This part stops a welding robot's turret when it overruns. Heights are from the floor, and x runs rearward from the turret's vertical axis.

A 30 mm steel peg hangs from the turret at 228 mm radius, its lower end at height 237. It must meet a buffer squarely 167 degrees either way from straight ahead. The two buffers are polyurethane, 40 mm across and 20 high, each on an M8 stud 8 mm long.

The iron base offers a channel 90 mm wide with its floor at height 210 and its walls up to 220. The channel starts at x = 170 with 11 mm corner radii and is open at the rear, where the iron ends at 229.5. Four tapped M10 holes lie at x = 193 and 217, 33 mm either side of centre. The turret's underside sweeps at 278, and connector levers behind the base reach up to 199.

A full-speed crash is estimated at 70 kN. The part must be replaceable afterwards. Yearly need: 300.

A blow of 70 kN calls for a solid piece of tempered 42CrMo4, milled from the block.

The lower part is 20 mm thick and 89.9 mm wide, so it drops into the channel with 0.1 mm of play. The channel's walls then take the sideways blow, about 68 kN. The slant of the flanks also sends 70 kN × sin 13° = 16 kN rearward, where the channel is open, and there the four M10 screws must hold the block by friction. In grade 12.9, tightened to about 45 kN each, they give 4 × 45 kN × 0.15 = 27 kN. They also keep the block from tipping: 68 kN × 40 mm over 78 mm puts 35 kN on the two screws nearer the peg, against 90 kN of preload. Their heads are counterbored below the top face at height 230, because the peg passes at 237.

Above stands one wedge-shaped blade for both buffers. Its flanks are turned 13 degrees from the centre line, so each buffer faces the peg squarely at 167 degrees. The blade is about 23 mm thick at its inner end and 46 at its outer end. The peg pushes about 25 mm above the blade's root: 70 kN × 25 mm over a modulus of about 8,300 mm³ gives some 210 MPa in bending. A 3 mm fillet eases the root. The blade ends at height 273, which covers the whole buffer and leaves about 5 mm to the turret.

CAD program (build123d, mm):

```python
"""J1 stop block."""

from collections import namedtuple
from build123d import *

J1_RANGE = (-165, 165)
OVERRUN = 2  # degrees from a software limit to its hard stop
CLEAR = {3: 3.4, 4: 4.5, 5: 5.5, 6: 6.6, 8: 9, 10: 11, 12: 13.5, 16: 18, 25: 25.5, 32: 32.5}
LEAD = 0.5  # lead-in chamfer
Holes = namedtuple("Holes", "face points size depth")  # the face's normal points out of the metal


def corners(width, height, x=0, y=0):
    return [(x + i * width / 2, y + j * height / 2) for i, j in ((-1, -1), (1, -1), (1, 1), (-1, 1))]


def face_at(origin, normal, x=None):
    return Plane(origin, x_dir=x or ((0, 1, 0) if abs(normal[0]) > 0.99 else (1, 0, 0)), z_dir=normal)


Z = (0, 0, 1)
FRONT = (-1, 0, 0)
Buffer = namedtuple("Buffer", "d height stud stud_l")
J1_BUFFER = Buffer(40, 20, 8, 8)


def stop_seat(joint, turn, way, radius, buffer, peg_d=0):
    """The seat of the buffer that a lug, turning that way, meets at that angle from the plane's x; the seat's x points away from the joint."""
    lug = Plane(joint.location * Rot(0, 0, turn))
    return Holes(Plane(lug.from_local_coords((radius, way * (peg_d / 2 + buffer.height))), x_dir=lug.x_dir, z_dir=-way * lug.y_dir), [(0, 0)], buffer.stud, buffer.stud_l + 2)


BLOCK_X, BLOCK_W, BLOCK_R, BLOCK_Z, BLOCK_PLAY, BLADE_L, BLADE_R = (180, 262), 90, 4, (210, 230, 273), 0.1, 52, 3
BLOCK_HOLES, BLOCK_GRIP, BLOCK_SPOT = Holes(Plane.XY.offset(BLOCK_Z[0]), corners(24, 66, 205), 10, 28), 9, 18
PEG_AT = 228
PEG_D = 30
J1_STOPS = [stop_seat(face_at((0, 0, BLOCK_Z[2] - J1_BUFFER.d / 2), Z, FRONT), limit + way * OVERRUN, way, PEG_AT, J1_BUFFER, PEG_D) for way, limit in zip((-1, 1), J1_RANGE)]


def outline(points):
    return Face(Wire.make_polygon([(*p, 0) for p in points]))


def rounded_box(x0, y0, x1, y1, radius):
    sketch = outline([(x0, y0), (x1, y0), (x1, y1), (x0, y1)])
    return sketch.fillet_2d(radius, sketch.vertices()) if radius else sketch


def disc(diameter, x=0, y=0):
    return Face(Wire.make_circle(diameter / 2, Plane((x, y, 0))))


def pad(sketch, start, end, on=Plane.XY, mode=Mode.ADD):
    extrude(on.offset(start) * sketch, end - start, dir=on.z_dir, mode=mode)


def bore(holes, diameter, depth, above=0):
    extrude([holes.face.offset(above) * disc(diameter, *p) for p in holes.points], depth + above, dir=-holes.face.z_dir, mode=Mode.SUBTRACT)


def tap(holes):
    bore(holes, holes.size, holes.depth, above=0.5)


def drill(holes):
    bore(holes, CLEAR[holes.size], holes.depth + 0.5, above=0.5)


def spot_face(holes, diameter, height=8):
    bore(holes, diameter, 0, above=height)


BLOCK_SCREWS = Holes(BLOCK_HOLES.face.offset(BLOCK_GRIP), BLOCK_HOLES.points, BLOCK_HOLES.size, BLOCK_GRIP)


def block_outline():
    return rounded_box(BLOCK_X[0], (BLOCK_PLAY - BLOCK_W) / 2, BLOCK_X[1], (BLOCK_W - BLOCK_PLAY) / 2, BLOCK_R)


def blade_outline():
    """The wedge between the seats of both J1 buffers."""
    sketch = outline([(p.X, p.Y) for seat, way in zip(J1_STOPS, (1, -1)) for p in (seat.face.from_local_coords((way * end * BLADE_L / 2, 0)) for end in (-1, 1))])
    return sketch.fillet_2d(BLADE_R, sketch.vertices())


floor, shoulder, top = BLOCK_Z
with BuildPart() as part:
    pad(block_outline(), floor, shoulder)
    chamfer(part.edges().group_by(Axis.Z)[0], LEAD)
    pad(blade_outline(), shoulder, top)
    fillet(part.faces().filter_by(Axis.Z).sort_by(Axis.Z)[1].inner_wires()[0].edges(), BLADE_R)
    drill(BLOCK_SCREWS)
    spot_face(BLOCK_SCREWS, BLOCK_SPOT, shoulder - floor - BLOCK_GRIP)
    for seat in J1_STOPS:
        tap(seat)

result = part.part
```
